A steel tool handle needs a comfortable skin for up to 2,000 squeezes a day, 150 N at worst, in sun, sap and oil. The handle is an upside-down channel of 1.5 mm sheet, 22 mm wide, its top 4.8 mm above its pivot and its web running from 15.5 to 108 mm behind it, with lower edges, from 26 mm on, between 3.2 mm below the pivot and level with it, and 4 mm holes through the web at 80 and 100 mm. When shut it comes down over a frame 18.3 mm wide, whose top is then 7.6 mm below the pivot; the head of the frame's main pin, 53 mm behind the pivot, stands 1.4 mm out of its side. A 7.5 mm spring runs close under the web along the middle as far as 58 mm, to an anchor on the frame that reaches from 54 to 65 mm and comes up to 4.2 mm below the pivot. The hardest squeeze turns the handle down by another 2.7°, which brings the anchor to about 1.2 mm below the pivot and the frame's top, at its rear end, to about 4.7 mm; the tool may be 30 mm thick, and 60,000 are made a year.

Bare 1.5 mm edges would cut into the hand, so the skin has to wrap them and must never slide. TPE is moulded directly round the plated lever: it flows through the two holes and locks there, with no glue and no fitting work.

The skin is 1.1 mm thick, which makes the handle 24.2 mm wide, inside the 30 mm limit. It starts 21.5 mm behind the pivot and ends at 116 mm, 8 mm past the steel, as a soft tip.

Along the lower edge the skin wraps under the steel. Below that only an outer lip goes on, 10.7 mm from the middle, so it passes outside the frame when the handle is shut. The lip's front part is wavy, for the hand to feel and hold. Under the web a strip 6 mm wide is left without skin to make room for the spring. That is enough for 7.5 mm coils, as only their crown comes up past the skin: about 0.7 mm at the hardest squeeze, where it is 4.4 mm wide.

CAD program (CadQuery, mm):

```python
"""Grip."""

import cadquery as cq

LEVER_T, LEVER_R, LEVER_W, LEVER_TOP, WEB_X = 1.5, 2.3, 22, 4.8, (15.5, 108)
LEG_END = (-0.443, -23.066)  # the leg's corner below the handle
SKIN, GRIP_X, GRIP_KEYS = 1.1, 21.5, (80, 100)
HANDLE_Z, RELIEF_X, RELIEF_Z = -3.2, (52, 68), -1.8  # the steel's edge inside the grip, and room for the spring's anchor
GRIP_EDGE = [(GRIP_X, -10.4), (31, -5.2, 14), (37, -5.6, 5), (41.5, -4.6, 5), (46, -6, 5), (50.5, -5, 5), (55, -6.3, 5), (59, -5.7, 5),
             (63, -6.3, 12), (90, -2.7, 60), (109, -0.4, 3), (116, 2.5, 2)]


def mirrored(points):
    return points + [(-x, *rest) for x, *rest in reversed(points)]


def outline(points):
    """Sketches a polygon; a third number rounds that corner."""
    corners = [p[:2] for p in points]
    shape = cq.Sketch().polygon(corners + corners[:1])
    for x, z, radius in (p for p in points if len(p) == 3):
        shape = shape.reset().vertices(cq.selectors.NearestToPointSelector((x, z, 0))).fillet(radius)
    return shape.reset()


def channel(width, web, edge, t, radius):
    """Sketches a U by its outside width and the heights of its web's outer face and of its edges."""
    return outline(mirrored([(width / 2 - t, web - t, radius), (width / 2 - t, edge), (width / 2, edge), (width / 2, web, radius + t)]))


def make_lever():
    """The lever's handle, as far as the grip holds it."""
    bend = LEVER_TOP - LEVER_T - LEVER_R
    handle = [(GRIP_X, -9.2, 3), (26, HANDLE_Z, 6), (RELIEF_X[0] - 12, HANDLE_Z, 20), (RELIEF_X[0] - 2, RELIEF_Z + SKIN, 20),
              (WEB_X[1] - 11, RELIEF_Z + SKIN, 20), (WEB_X[1], 0.2, 0.5), (WEB_X[1], bend)]  # inside the grip
    plate = (
        cq.Workplane("XZ", origin=(0, LEVER_W / 2, 0))
        .placeSketch(outline([(WEB_X[0], bend), LEG_END] + handle))
        .extrude(LEVER_T)
    )
    keys = (  # the grip flows through these holes
        cq.Workplane("XY", origin=(0, 0, LEVER_TOP - LEVER_T))
        .pushPoints([(x, 0) for x in GRIP_KEYS])
        .circle(2)
        .extrude(LEVER_T)
    )
    return (
        cq.Workplane("YZ", origin=(WEB_X[0], 0, 0))
        .placeSketch(channel(LEVER_W, LEVER_TOP, bend - 0.3, LEVER_T, LEVER_R))
        .extrude(WEB_X[1] - WEB_X[0])
        .union(plate)
        .union(plate.mirror("XZ"))
        .cut(keys)
    )


top, tip = LEVER_TOP + SKIN, GRIP_EDGE[-1][0]
grip = (
    cq.Workplane("YZ", origin=(GRIP_X, 0, 0))
    .placeSketch(channel(LEVER_W + 2 * SKIN, top, -12, LEVER_T + 2 * SKIN, LEVER_R - SKIN))
    .extrude(tip - GRIP_X)
)
profile = (
    cq.Workplane("XZ")
    .placeSketch(outline(GRIP_EDGE + [(tip - 1, top, 1.2), (GRIP_X, top)]))
    .extrude(LEVER_W, both=True)
)
# it wraps the steel's edges; below them only a lip goes on, outside the frame, its anchor and the main pin
inside = (
    cq.Workplane("XZ")
    .polyline([(GRIP_X, -12), (tip, -12), (tip, RELIEF_Z), (RELIEF_X[0] - 2, RELIEF_Z),
               (RELIEF_X[0] - 12, HANDLE_Z - SKIN), (GRIP_X, HANDLE_Z - SKIN)])
    .close()
    .extrude(LEVER_W / 2 - 0.3, both=True)
)
# room for the main spring
spring = cq.Workplane("XY", origin=(GRIP_X, 0, 0)).box(
    RELIEF_X[1] - GRIP_X, 6, LEVER_TOP - LEVER_T, centered=(False, True, False)
)

result = grip.intersect(profile).cut(inside).cut(spring).cut(make_lever())
```
